- Job: holds a key-ring light on a child's forearm prosthesis. The child pushes it on and pulls it off with one hand, with less than 20 N.
- Datum: the middle of the corner between the seat and its back wall; X forward, Z up.
- Seat: a dovetail rail 12.5 mm long and 2.2 mm high, 9 mm wide at its foot and 11.4 mm at the top. Cheeks 16 mm apart flank the first 5 mm.
- Catch: a sprung 5 mm ball at x 6 stands 1.5 mm out of the rail's top when free.
- Light: 22 g, 13 mm barrel, axis along X at z 23.3. The barrel runs from x -29 to 17, with a 5 mm button on top at x -3. It is pushed in lengthwise.
- Use: outdoors, with knocks and jolts.
- Quantity: 200 a year.

A pillar on a dovetailed foot brings the light up to its axis, and a clip at the top grips it. All of it is one sintered PA12 piece, since 200 a year would not repay a mould with an undercut groove.

The clip is bored to 12.7 mm, so the 13 mm barrel spreads each jaw by 0.15 mm. The jaws are thinned to 1.7 mm over 20 mm of their length, which lets them spring. The gap between them is about 6.7 mm, so the button slides through as the light goes in.

The groove is 0.2 mm deeper than the rail, and wide enough for the foot to rise by 0.4 mm. The ball can thus lift the foot until the sloping flanks bear, which takes out the rattle. Its dimple sits 0.3 mm forward of the ball; the ball presses on the rear edge and draws the foot to the wall. A flared mouth helps a child find the rail. The pillar is windowed on its front and sides.

CAD program (CadQuery, mm):

```python
"""Flashlight holder. Built on the seat, from its back wall: a foot with the dovetail, a windowed pillar and a sprung clip."""

import math
import cadquery as cq

PLAY = 0.3  # between printed faces that slide
SEAT_Z = 37
RAIL_L, RAIL_NECK, RAIL_W, RAIL_H, RAIL_LEAD = 12.5, 9, 11.4, 2.2, 0.8  # dovetail
FOOT_LIFT, RAIL_GAP = 0.4, 0.6  # the detent lifts the foot until the dovetail's flanks bear
DETENT_X = 6
BALL_D = 5
BALL_OUT = 1.25
DIMPLE_D = 4
DIMPLE_DEPTH = 1.2
FOOT_L, FOOT_W, FOOT_H, PILLAR_L, PILLAR_W, PILLAR_WALL = 15, 15.4, 4.2, 9.5, 13, 1.2
WINDOW_Z, WINDOW_W, SIDE_WINDOW_L = (5.6, 12.8), 9, 4.5
CLIP_X, CLIP_D, CLIP_TOP, CLIP_GRIP, JAW_T = (-15, 10), 17.5, 5.4, 0.3, 1.7
TORCH_Z = 60.3
BARREL_D = 13

ON_BASE = (True, True, False)


def dovetail(height, wider=0):
    """The rail's section over the seat, its flanks run on to that height."""
    neck = RAIL_NECK / 2 + wider
    top = neck + (RAIL_W - RAIL_NECK) / 2 * height / RAIL_H
    return [(-neck, 0), (neck, 0), (top, height), (-top, height)]


axis_z = TORCH_Z - SEAT_Z
from_back = (False, True, False)

foot = (
    cq.Workplane("XY", origin=(0, 0, FOOT_LIFT))
    .box(FOOT_L, FOOT_W, FOOT_H - FOOT_LIFT, centered=from_back)
    .edges("|Z and >X")
    .fillet(1.5)
    .faces(">Z")
    .edges()
    .chamfer(0.5)
)
pillar = (
    cq.Workplane("XY", origin=(0, 0, FOOT_LIFT))
    .box(PILLAR_L, PILLAR_W, axis_z - BARREL_D / 4, centered=from_back)
    .edges("|Z")
    .fillet(0.8)
)
sill = (  # a sill blends the pillar into the foot
    cq.Workplane("XZ")
    .polyline([(PILLAR_L, WINDOW_Z[0]), (PILLAR_L + 2, FOOT_H), (PILLAR_L, FOOT_H)])
    .close()
    .extrude(PILLAR_W / 2 - 0.8, both=True)
)
clip_l = CLIP_X[1] - CLIP_X[0]
jaws = (
    cq.Workplane("YZ", origin=(CLIP_X[0], 0, axis_z))
    .circle(CLIP_D / 2)
    .extrude(clip_l)
    .cut(
        cq.Workplane("XY", origin=(CLIP_X[0] - 1, 0, axis_z + CLIP_TOP))
        .box(clip_l + 2, CLIP_D + 2, CLIP_D, centered=from_back)
    )
    .edges("|X and >Z")
    .fillet(1.2)
)
holder = foot.union(pillar).union(sill).union(jaws)

bore = (BARREL_D - CLIP_GRIP) / 2
barrel = (
    cq.Workplane("XY", origin=(0, 0, axis_z))
    .polyline([
        (CLIP_X[0], 0),
        (CLIP_X[0], bore + 0.5),
        (CLIP_X[0] + 1, bore),
        (CLIP_X[1] - 1, bore),
        (CLIP_X[1], bore + 0.5),
        (CLIP_X[1], 0),
    ])
    .close()
    .revolve(360, (0, 0, 0), (1, 0, 0))
)
panel_plane = cq.Workplane("YZ", origin=(CLIP_X[0] + 2.5, 0, axis_z))
panels = (  # a sunk panel thins each jaw, so that it springs
    panel_plane.center(0, -0.8)
    .rect(CLIP_D + 2, 7)
    .extrude(clip_l - 5)
    .cut(
        cq.Workplane("YZ", origin=(CLIP_X[0] + 2.5, 0, axis_z))
        .circle(bore + JAW_T)
        .extrude(clip_l - 5)
    )
)
window = cq.Workplane("XY", origin=(PILLAR_WALL, 0, WINDOW_Z[0])).box(
    PILLAR_L, WINDOW_W, WINDOW_Z[1] - WINDOW_Z[0], centered=from_back
)
side_window = cq.Workplane("XY", origin=(PILLAR_L / 2, 0, WINDOW_Z[0])).box(
    SIDE_WINDOW_L, FOOT_W, WINDOW_Z[1] - WINDOW_Z[0], centered=ON_BASE
)
holder = holder.cut(barrel).cut(panels).cut(window).cut(side_window)

# The groove has a flared mouth. The ball bears on the rear edge of its dimple, and so draws the foot against the back wall
(y0, z0), (y1, z1) = dovetail(RAIL_H + RAIL_GAP)[1:3]
sections = []
for x, lead in ((0, RAIL_LEAD), (2 * RAIL_LEAD, 0), (RAIL_L + 2 * PLAY, 0)):
    points = [(-y0 - lead, z0), (y0 + lead, z0), (y1, z1 + lead), (-y1, z1 + lead)]
    sections.append(cq.Wire.makePolygon([cq.Vector(x, y, z) for y, z in points], close=True))
groove = cq.Workplane(obj=cq.Solid.makeLoft(sections, True))

bite = BALL_OUT - RAIL_GAP
dimple_x = DETENT_X + DIMPLE_D / 2 - math.sqrt(bite * (BALL_D - bite))
dimple = (
    cq.Workplane("XY", origin=(dimple_x, 0, RAIL_H + RAIL_GAP))
    .circle(DIMPLE_D / 2)
    .extrude(DIMPLE_DEPTH)
)

result = holder.cut(groove).cut(dimple)
```
